In a robot's wrist, a belt pulley outside an oil chamber has to drive a mitre gear inside it. The shaft between them runs at up to 12,000 rpm with 0.46 N m at peak, and the belt pulls it sideways with up to 100 N. Measured outward from the wrist's middle, the mitre gear has a 6 mm bore that runs from 6 to 14.5 mm, and takes a 2 mm cross pin at 12 mm. Two 8 × 19 × 6 mm bearings of C3 clearance sit at 15 to 21 mm and 32 to 38 mm, with an 8 × 14 × 3 mm lip seal at 27 to 30 mm. The pulley, with a 7 mm D-shaped bore cut off by 0.8 mm, fills 39.5 to 47.5 mm. Shims of about 0.5 mm set the mesh behind the gear and the end float beyond the outer bearing. Quantity: 1,000 a year.

The pulley hangs outside both bearings, so the shaft keeps 8 mm up to a collar right behind it. From belt to outer bearing the lever is 43.5 − 35 = 8.5 mm. That is 850 N mm on a section of 50 mm³, or 17 N/mm².

The 11 mm collar, 1 mm thick, stops the pulley on one face and the float shim on the other. Both bearings go on from the gear end, the outer one first. Between their seats the shaft is 0.047 mm smaller, so that bearing is tight only over the seats themselves. Both seats are ground to k5, 8.001 to 8.007 mm, and drawn at its top. Seats of 8.010 mm would be 0.003 mm over it, and take running clearance that the bearings need at 12,000 rpm. The same stretch is the seal's track, hardened and ground. The gear end goes through the seal first, and the chamfer on the 8 mm step starts at 7.5 mm, where the lip wants 6.5 mm or less. A cone from 6.5 mm at 20° would take 2 mm of the inner bearing's 6 mm seat, so the chamfer stays short. Bare, the step can cut the lip, so the shaft goes in with a smooth, round-nosed cap, 8.1 mm across, slipped over its 6 mm end up to the step. The cap comes off at the gear end before the inner bearing goes on.

The 6 mm end runs 0.2 mm into the inner bearing. The gear's shim then bears on the bearing ring and not on the shaft's step, and its thickness really sets the mesh. The shaft is turned from 42CrMo4, which takes the hardening, and carries a milled flat for the pulley and a reamed hole for the pin.

The part in FreeCAD (millimetres):

```python
"""Cross shaft."""

import math
import FreeCAD as App
import Part
from FreeCAD import Vector

SLIP = 0.04
SNUG = 0.007  # under a bearing ring that turns, on 8 mm: the top of k5
CLOSE, SHIM_T = 0.016, 0.5  # CLOSE: play of the ground 6 mm end in the mitre gear

SHAFT_FLAT = 0.8
HUB_D = 7  # the shaft end, which carries a flat

PULLEY_W = 8
PULLEY_AT = 5.5
PLATE = 34  # from the wrist's middle to the motor's face
PULLEY = PLATE + PULLEY_AT
CROSS_BEARINGS = (15, 32)
MITRE_BORE = 6
MITRE_PIN = 12


def flank(start, steps, lead):
    """The outside of a turned piece as (radius, z), with a lead-in on each edge that stands out."""
    points, z0 = [], start
    for k, (d, z1) in enumerate(steps):
        rise = [(d - steps[n][0]) / 2 if 0 <= n < len(steps) else lead for n in (k - 1, k + 1)]
        low, high = (min(max(r, 0), lead, (z1 - z0) / 2) for r in rise)
        points += [(d / 2 - low, z0), (d / 2, z0 + low), (d / 2, z1 - high), (d / 2 - high, z1)]
        z0 = z1
    return [p for k, p in enumerate(points) if k == 0 or math.dist(p, points[k - 1]) > 1e-6]


def turned_piece(start, steps, lead):
    profile = [(0, start)] + flank(start, steps, lead) + [(0, steps[-1][1]), (0, start)]
    outline = Part.makePolygon([Vector(0, r, z) for r, z in profile])
    return Part.Face(outline).revolve(Vector(0, 0, 0), Vector(0, 0, 1), 360)


FINE_LEAD = 0.25

TRUNNION_END = CROSS_BEARINGS[1] + 6
# The 6 mm end goes through the lip seal under a mounting cap, 8.1 across, that reaches up to the 8 mm step
CROSS_SHAFT = ((MITRE_BORE - CLOSE, CROSS_BEARINGS[0] + 0.2), (8 + SNUG, CROSS_BEARINGS[0] + 6), (8 - SLIP, CROSS_BEARINGS[1]), (8 + SNUG, TRUNNION_END + SHIM_T),
               (11, PULLEY), (HUB_D, PULLEY + PULLEY_W))

shaft = turned_piece(6, CROSS_SHAFT, FINE_LEAD)
shaft_flat = Part.makeBox(SHAFT_FLAT + 1, 14, PULLEY_W + 1, Vector(HUB_D / 2 - SHAFT_FLAT, -7, PULLEY))
cross_hole = Part.makeCylinder(1, MITRE_BORE, Vector(-MITRE_BORE / 2, 0, MITRE_PIN), Vector(1, 0, 0))

result = shaft.cut(shaft_flat).cut(cross_hole).removeSplitter()
Part.show(result)
```
